Bass strings wind onto this part, which a worm wheel turns. Distances are from the back of the 15 mm thick head.

In front: a bush with an 8.1 mm bore, from 2.5 to 19 mm. Then a fixed web with a 7 mm bore, from 0.5 mm in front to 2.8 mm behind; it must also locate the post endwise, with slight play. Behind: the wheel, 5 mm thick, front face at 3 mm, with a 4.58 mm square hole. An M3 × 6 screw keeps it on.

The thickest string is 3.18 mm and pulls 220 N sideways, up to 24.5 mm in front. Its cut end is sharp and must be hidden. The string should not climb off. Turning torque reaches 1,120 N mm. Sweaty hands touch the front end. 5,000 a year.

Two bearings, a wheel seat and a string anchor have to share one slim shaft. I turn it from free-cutting steel bar, mill the square and the slot, and gold plate it against sweat.

The body is 7.92 mm across, free in the bush. It steps to 6.92 mm for the web. Shoulder and wheel stand 3.6 mm apart round a 3.3 mm web, which gives 0.3 mm of end play. The 4.5 mm square ends 0.2 mm inside the wheel, so the screw clamps the wheel and not the post.

A waist of 7 mm, from 20.5 to 31.5 mm in front, keeps the wraps in place. The string's end goes down a 3.5 mm centre hole and out through a 3.6 mm slot, so nothing sharp shows.

At the bush's edge the string bends the post with 220 × 5.5 = 1,210 N mm, or 26 MPa with the hole counted. The drilled square sees roughly 70 MPa in torsion. Both are low for this steel.

The part in FreeCAD (millimetres):

```python
"""Post."""

import FreeCAD as App
import Part
from FreeCAD import Vector

POST_BORE = 7
WEB_Z = -0.5
RUN = 0.08
WHEEL_Z, WHEEL_T, SQUARE = 3, 5, 4.5
POST_D, POST_TOP, WAIST_D, WAIST, POST_SLOT_W, POST_SLOT_DEPTH, POST_HOLE = 8, -36, 7, (-31.5, -20.5), 3.6, 9, (3.5, 19)


def turned(*profile):
    """Revolves a profile of (radius, z) about Z."""
    points = [Vector(radius, 0, z) for radius, z in profile]
    face = Part.Face(Part.makePolygon(points + points[:1]))
    return face.revolve(Vector(0, 0, 0), Vector(0, 0, 1), 360)


r, journal, (low, high) = (POST_D - RUN) / 2, (POST_BORE - RUN) / 2, WAIST
foot, shoulder = WHEEL_Z + WHEEL_T - 0.2, WEB_Z - 0.1
post_profile = [(0, POST_TOP), (r - 0.5, POST_TOP), (r, POST_TOP + 0.5), (r, low), (WAIST_D / 2, low + 1.5), (WAIST_D / 2, high - 1.5), (r, high),
                (r, shoulder), (journal, shoulder), (journal, foot), (0, foot)]

around_square = Part.makeCylinder(POST_D, WHEEL_T, Vector(0, 0, WHEEL_Z)).cut(
    Part.makeBox(SQUARE, SQUARE, WHEEL_T, Vector(-SQUARE / 2, -SQUARE / 2, WHEEL_Z))
)
slot = Part.makeBox(
    2 * POST_D, POST_SLOT_W, POST_SLOT_DEPTH, Vector(-POST_D, -POST_SLOT_W / 2, POST_TOP)
)

hole_d, hole_depth = POST_HOLE
post = turned(*post_profile).cut(around_square)
post = post.cut(Part.makeCylinder(3 / 2, 9, Vector(0, 0, foot - 9)))  # for the wheel screw
post = post.cut(Part.makeCylinder(hole_d / 2, hole_depth, Vector(0, 0, POST_TOP)))  # for the string's cut end
post = post.cut(slot)

result = post
Part.show(result)
```
